The arm of a welding clamp carries the jaw. Take the shaft's axis on the clamp's mid-plane as origin; with the clamp shut the arm hangs straight down, and it opens forward by 105 degrees.

**Shaft:** 15.97 mm squares on both sides, from 21 to 37 mm out, flats level and upright. A flat cap, 41 x 10 x 5 mm, closes each square from above, 26 mm out, with two M6 screws 30 mm apart. The fit must end up without play.

**Housing:** between the squares, 41.6 mm over its wipers. In the arm's path it reaches 61 mm from the axis, with the release pin in its nose.

**Jaw:** a central tongue, 15 mm wide and 22 mm deep from the axis plane forward. Holes run front to back: 7 mm at 74 and 94 mm, 6 H7 at 84 and 104 mm. Tip at 110 mm.

The work pushes the jaw forward with 4.04 kN at 94 mm. Weld spatter hits it daily. 1,500 a year.

Two legs straddle the housing and meet in a bridge that starts 65 mm from the axis, 4 mm beyond the housing's reach. At the shaft the legs are 42.1 mm apart inside, which leaves 0.25 mm beside each wiper.

Below the rounded waist each leg is 9 by 19.5 mm. At 34 mm down the load bends the pair with 242 Nm, or about 210 MPa. 42CrMo4 at 40 HRC has plenty in hand.

The seats are open at the top, so the arm lifts onto the shaft from below. The rear land is level with the square's top and the front one 0.08 mm lower. The cap rests at the rear and presses the square down as the front screw is tightened. Two small bores relieve each seat's lower corners, so the square beds on its flats.

A forked shape like this wastes most of a solid block, so it is investment cast. Only seats, cheeks, tongue faces and holes are machined; seats, lands and dowel holes are ground after hardening. It is blackened.

CAD program (build123d, mm):

```python
"""Arm."""

from collections import namedtuple
from functools import cache
from math import radians, tan
from build123d import *

Bore = namedtuple("Bore", "kind at along d depth")  # kind: drill, deep, flat, ream, ream flat or tap; thru, ream thru or tap thru
G14 = 13.157  # G1/4 pipe thread, ISO 228
PITCH = {4: 0.7, 5: 0.8, 6: 1.0, 8: 1.25, G14: 1.337}
CORE = {4: 3.3, 5: 4.2, 6: 5.0, 8: 6.8, G14: 11.8}
POINT, DEEP_POINT, REAM_STOCK, REAM_SHORT, TAP_SHORT = 140, 118, 0.2, 0.6, 1.6  # points of stub and long drills; reaming stock; drill past reamer (mm) and tap (pitches)
FORE = (1, 0, 0)
AFT = (-1, 0, 0)
DOWN = (0, -1, 0)
PLAY = 0.03
LEAD = 0.3
SHAFT_Z = 37
SQUARE = 16
HALF = 20
ARM_L, TONGUE_W, TONGUE_T, TONGUE_HOLE, TONGUE_PITCH = 110, 15, 22, 74, 10
ARM_FRONT, ARM_BACK, HEEL_X, HEEL_Y, WAIST_Y, HEEL_R, WAIST_R = 21, 1.5, -20.5, -18.5, -23, 10, 14
FORK_Z, FORK_IN, LEG_IN, BRIDGE_Y, BRIDGE_R, ARM_EDGE_R = 31.5, 21.05, 22.5, (-65, -75.5), (4, 9), 1.2
BADGE_Y, CAST_STOCK, RELIEF_D, SEAT_LEAD = (-29, -61.5), 0.6, 2, 0.5
CAP_L = 41
CAP_PITCH = 30
CAP_Z = 26
CAP_GAP = 0.08  # at 8.7 Nm the cap comes down on the front land at half its yield stress, and presses the square with 5 kN


def outline(corners, plane=Plane.XY):
    """A polygon; a corner (x, y, r) is rounded."""
    with BuildSketch(plane) as sketch:
        turn = sum(a[0] * b[1] - a[1] * b[0] for a, b in zip(corners, [*corners[1:], corners[0]]))
        Polygon(*[c[:2] for c in (corners if turn > 0 else corners[::-1])], align=None)
        for x, y, r in (c for c in corners if len(c) == 3):
            fillet(sketch.vertices().sort_by_distance((x, y, 0))[0], r)
    return sketch.sketch


def window(x0, x1, y0, y1, r=0, plane=Plane.XY):
    return outline([(x, y, r) if r else (x, y) for x, y in ((x0, y0), (x1, y0), (x1, y1), (x0, y1))], plane)


def half_section(points):
    """(radius, z) corners of a round piece."""
    return outline(points, Plane.XZ)


def pilot_of(hole):
    """Diameter and full-diameter depth of the drill that opens a hole."""
    if hole.kind.startswith("tap"):
        return CORE[hole.d], hole.depth + TAP_SHORT * PITCH[hole.d]
    if hole.kind.startswith("ream"):
        return round(hole.d - REAM_STOCK, 1), hole.depth + REAM_SHORT
    return hole.d, hole.depth


def hole_body(hole):
    r, (core, deep) = hole.d / 2, pilot_of(hole)
    points = [(0, 0), *([(r + LEAD, 0), (r, LEAD)] if hole.kind.startswith("ream") else [(r, 0)]), (r, hole.depth)]
    if hole.kind in ("tap", "ream", "ream flat"):
        points += [(core / 2, hole.depth), (core / 2, deep)]
    point = DEEP_POINT if hole.kind == "deep" else POINT
    points.append((0, deep + core / 2 / tan(radians(point / 2)) if hole.kind in ("drill", "deep", "tap", "ream") else points[-1][1]))
    with BuildPart() as body:
        revolve(half_section(points), Axis.Z)
    return Plane(hole.at, z_dir=hole.along).location * body.part


def cut_holes(holes):
    add([hole_body(hole) for hole in holes], mode=Mode.SUBTRACT)


def level(z):
    return Plane.XY.offset(z)


@cache
def arm_casting():
    top, cheek = SQUARE / 2 + CAST_STOCK, FORK_IN - CAST_STOCK
    side = [(HEEL_X, top), (HEEL_X, HEEL_Y, HEEL_R), (ARM_BACK, WAIST_Y, WAIST_R), (ARM_BACK, -ARM_L), (ARM_FRONT, -ARM_L), (ARM_FRONT, top)]
    w = TONGUE_W / 2
    leg = [(LEG_IN, BRIDGE_Y[0], BRIDGE_R[0]), (LEG_IN, top), (FORK_Z, top), (FORK_Z, BRIDGE_Y[1], BRIDGE_R[1]), (w, BRIDGE_Y[1], 2), (w, -ARM_L)]
    with BuildPart() as arm:
        extrude(outline(side), FORK_Z, both=True)
        extrude(outline(leg + [(-z, *rest) for z, *rest in reversed(leg)], Plane.ZY), ARM_L, both=True, mode=Mode.INTERSECT)
        fillet([e for e in arm.edges() if 0.01 - ARM_L < e.center().Y < top - 0.01 and is_corner(arm.part, e)], ARM_EDGE_R)
        pad = outline([(HEEL_X + 1.5, top), (HEEL_X + 1.5, HEEL_Y + 0.5, HEEL_R), (ARM_FRONT - 1.5, HEEL_Y + 0.5, 2), (ARM_FRONT - 1.5, top)])
        for z in (cheek, -LEG_IN):
            extrude(level(z) * pad, LEG_IN - cheek)
        tongue = outline([(-w, -ARM_L), (w, -ARM_L), (w, BRIDGE_Y[0], 2), (-w, BRIDGE_Y[0], 2)], Plane.ZY.offset(CAST_STOCK))
        extrude(tongue, TONGUE_T + 2 * CAST_STOCK, dir=FORE)
        extrude(window(LEG_IN + 0.2, FORK_Z - 0.2, BADGE_Y[1], BADGE_Y[0], 1.5, Plane.ZY.offset(-TONGUE_T)), 3)  # raised number pad
    return arm.part


def is_corner(part, edge):
    """True where the two faces at an edge are not tangent."""
    a, b = (f.normal_at(edge @ 0.5) for f in part.faces() if any(edge.is_same(e) for e in f.edges()))
    return a.dot(b) < 0.9


def arm_holes():
    """Cap screws; then the tooling pattern: 7 for screws and 6 H7 for dowels, in turn."""
    return [*(Bore("tap", (x, SQUARE / 2, z), DOWN, 6, 13) for x in (-CAP_PITCH / 2, CAP_PITCH / 2) for z in (CAP_Z, -CAP_Z)),
            *(Bore("ream thru" if k % 2 else "thru", (TONGUE_T, -TONGUE_HOLE - k * TONGUE_PITCH, 0), AFT, 6 if k % 2 else 7, TONGUE_T) for k in range(4))]


def seat_reliefs():
    corner = SQUARE / 2 - 0.5
    return [Bore("thru", (x, -corner, k * FORK_Z), (0, 0, -k), RELIEF_D, FORK_Z - HALF) for x in (-corner, corner) for k in (1, -1)]


s, seat = SQUARE / 2, (SQUARE - PLAY) / 2
land = seat - CAP_GAP
with BuildPart() as arm:
    add(arm_casting())
    # Seat for the square: the cap lies on the rear land, and the gap at the front lets it squeeze the shaft.
    mouth = [(-CAP_L, 2 * s), (-CAP_L, seat), (-s - SEAT_LEAD, seat), (-s, seat - SEAT_LEAD), (-s, -seat),
             (s, -seat), (s, land - SEAT_LEAD), (s + SEAT_LEAD, land), (CAP_L, land), (CAP_L, 2 * s)]
    extrude(outline(mouth), SHAFT_Z, both=True, mode=Mode.SUBTRACT)
    extrude(window(-CAP_L, CAP_L, WAIST_Y, 2 * s), FORK_IN, both=True, mode=Mode.SUBTRACT)
    for x in (-1, TONGUE_T):
        extrude(window(x, x + 1, -ARM_L, BRIDGE_Y[0] + 1), TONGUE_W, both=True, mode=Mode.SUBTRACT)
    cut_holes(arm_holes() + seat_reliefs())

result = arm.part
```
